A dummy's upper arm needs two equal side members between shoulder and elbow, one on each flank. Distances run down the arm from the shoulder's centre.

The upper fitting is a plate 12 mm thick, centred at 84 mm. The elbow fitting is a block from 310 to 340 mm. Both are 60 mm wide between the side members and 46 mm deep, with M5 threads 14 mm either side of the arm's centre line, at 84 and 325 mm. A thumb screw, M5, also passes into the block at 325 mm on the centre line.

A printed cover is held by M4 screws that come from outside, at 150 and 245 mm on the centre line. Nobody can reach a nut behind them once the cover is on.

The shoulder slips at 40 N m in either direction, so the pair carries no more until the arm meets a stop at the end of its range. An arm that hangs straight down is already at its inward stop. Indoors; 80 needed a year.

Two flat strips, 60 mm apart, make a stiff frame with the two fittings, so neither strip needs a bend or a rib. Each is laser-cut from 4 mm S235, 44 mm wide and 259 long, and starts level with the upper fitting's top edge.

When the arm swings fore and aft, the strips bend on edge: 40 N m over both gives about 22 MPa across a pair of screw holes. When it spreads sideways, one strip pulls and the other pushes, with at most 40 / 0.064 = 625 N. The side force also bends both strips flatwise, and this governs: 40 N m is 100 N at the elbow, 400 mm down, so each strip takes 50 N. Over half the 241 mm between the screw rows that makes 6.0 N m, or about 82 MPa across the three lower holes, against a yield point of 235 MPa.

Against a stop the shoulder cannot slip. Sideways the strips stay below yield up to about 110 N m, a push of 275 N at the elbow; a harder one may bend them.

The cover's screws settle the thickness and the material. An M4 thread gets more than five turns in 4 mm of steel; aluminium of that thickness would strip sooner under repeated removal. Five 5.5 mm holes take the M5 screws, including the thumb screw, with enough play for the fittings' tolerances. The plates are tumbled to take off the burrs, then blackened.

The model, in FreeCAD:

```python
"""Arm plate."""

import FreeCAD as App
import Part
from FreeCAD import Vector

BOTH = (1, -1)  # either side of the strip's centre line

UPPER_ARM_L = 400
LARGE_PLATE = 12
DISC_T = 2
LUG_L = 76
ARM_PLATE_T = 4
ARM_PLATE_W = 44
ARM_BOLT_Y = 14
ELBOW_BLOCK_L, ELBOW_FOOT = 90, 30
TWIST_Z, ELBOW_BOLT_Z = -LUG_L - DISC_T - LARGE_PLATE / 2, ELBOW_BLOCK_L - ELBOW_FOOT / 2
UPPER_ARM_SCREW_Z = (-150, -245)
THUMB_SCREW_Z = ELBOW_BOLT_Z - UPPER_ARM_L
ARM_PLATE_BOLTS = [(-z, s * ARM_BOLT_Y) for z in (TWIST_Z, ELBOW_BOLT_Z - UPPER_ARM_L) for s in BOTH]
ARM_PLATE_HOLES = [(-z, 0) for z in UPPER_ARM_SCREW_Z]


def drill(piece, holes, d):
    """Cuts a list of through holes in the piece."""
    cutters = [Part.makeCylinder(d / 2, ARM_PLATE_T + 2, Vector(x, y, -1)) for x, y in holes]
    return piece.cut(cutters)


top, bottom = ARM_PLATE_BOLTS[0][0] - 6, ARM_PLATE_BOLTS[-1][0] + 12
part = Part.makeBox(bottom - top, ARM_PLATE_W, ARM_PLATE_T, Vector(top, -ARM_PLATE_W / 2, 0))
corners = [e for e in part.Edges if abs(e.BoundBox.ZLength - ARM_PLATE_T) < 0.01]
part = part.makeFillet(3, corners)
part = drill(part, [*ARM_PLATE_BOLTS, (-THUMB_SCREW_Z, 0)], 5.5)
part = drill(part, ARM_PLATE_HOLES, 4)

result = part
Part.show(result)
```
